Base for the video gear in an aircraft's nose, replaceable after a crash.

Datum: front face of the battery bulkhead, on the centreline. Distances run ahead.
- It lies on a flat tray that ends at 17 mm, between two gussets whose inner faces are 41 mm apart.
- Two M3 bolts come up through the tray at 5 mm, 12 mm either side.
- A recorder, 34 wide and 20 long, stands centred at 20 mm. Two M2 screws from below hold it, 12.75 mm either side. It runs hot at 3 W.
- Two upright camera brackets have tabs 8 long and 3 thick, centred at 39.5 mm, 11 mm either side.
- The nose narrows to 34 mm inside at 47 mm.
- All gear together: 170 g, stopped at 50 g, so 83 N forward.
- 5,000 a year.

This is a flat plate with holes and slots, so it is laser-cut from 3 mm plywood and painted. Plywood is light and stiff, and takes glue at the bracket slots.

The plate is 40.4 mm wide between the gussets, with 0.3 mm free each side, and tapers to 31 mm at the front to clear the nose. It is 47.5 mm long. Its rear edge butts on the bulkhead, so a blow from ahead goes there and not into the bolts.

When the gear tries to fly forward, the bolts hold. Behind each hole 3.4 mm of wood remains; 83 N over the four shear planes gives about 2 MPa. The recorder's screws lie 3 mm ahead of the tray's end, so they can be reached from below. A window 12.75 mm wide under the recorder lets air pass along its base. The slots are 0.15 mm larger than the tabs.

CAD program (CadQuery, mm):

```python
"""Camera mount. Y runs ahead, with the bulkhead's front face at Y = 235.5; the underside lies on the tray at Z = 0."""

import cadquery as cq

PLY_T, LASER_FIT = 3, 0.15
BATTERY_Y, BATTERY_SIZE = 160, (44, 135, 30)  # the battery behind the bulkhead: its centre, then width, length and height
BATTERY_FRONT = BATTERY_Y + BATTERY_SIZE[1] / 2
PAD_T = 5
BULKHEAD_Y = BATTERY_FRONT + PAD_T
GUSSET_L = 17
TRAY_HALF, TRAY_FRONT = 23.5, BULKHEAD_Y + PLY_T + GUSSET_L
CAMERA_W = 19
CHEEK_Y = 275
CHEEK_TAB = 8
CARRIER_BACK = BULKHEAD_Y + PLY_T
CARRIER_PLAN = [(TRAY_HALF - PLY_T - 0.3, CARRIER_BACK), (TRAY_HALF - PLY_T - 0.3, TRAY_FRONT + 8), (15.5, CHEEK_Y + CHEEK_TAB)]
CARRIER_BOLTS = [(side * 12, CARRIER_BACK + 5) for side in (1, -1)]
RECORDER_Y = TRAY_FRONT + 3
RECORDER_SIZE = (34, 20, 22)
RECORDER_PITCH = 25.5
HOLE_M3 = 3.2
HOLE_M2 = 2.2


def plan(half):
    """A symmetric outline from the corners of its right half."""
    return [*half, *((-x, y) for x, y in reversed(half))]


CHEEK_X = CAMERA_W / 2 + PLY_T / 2
RECORDER_HOLES = [(side * RECORDER_PITCH / 2, RECORDER_Y) for side in (1, -1)]

# air passes under the recorder
air_window = (
    cq.Workplane("XY")
    .center(0, RECORDER_Y)
    .rect(RECORDER_PITCH / 2, RECORDER_SIZE[1] + 6)
    .extrude(PLY_T)
    .edges("|Z")
    .fillet(4)
)

mount = (
    cq.Workplane("XY")
    .polyline(plan(CARRIER_PLAN))
    .close()
    .extrude(PLY_T)
    .edges("|Z")
    .fillet(2)
    .faces(">Z")
    .workplane(origin=(0, 0, 0))
    .pushPoints([(-CHEEK_X, CHEEK_Y), (CHEEK_X, CHEEK_Y)])
    .rect(PLY_T + LASER_FIT, CHEEK_TAB + LASER_FIT)
    .cutThruAll()
    .pushPoints(CARRIER_BOLTS)
    .hole(HOLE_M3)
    .pushPoints(RECORDER_HOLES)
    .hole(HOLE_M2)
    .cut(air_window)
)

result = mount
```
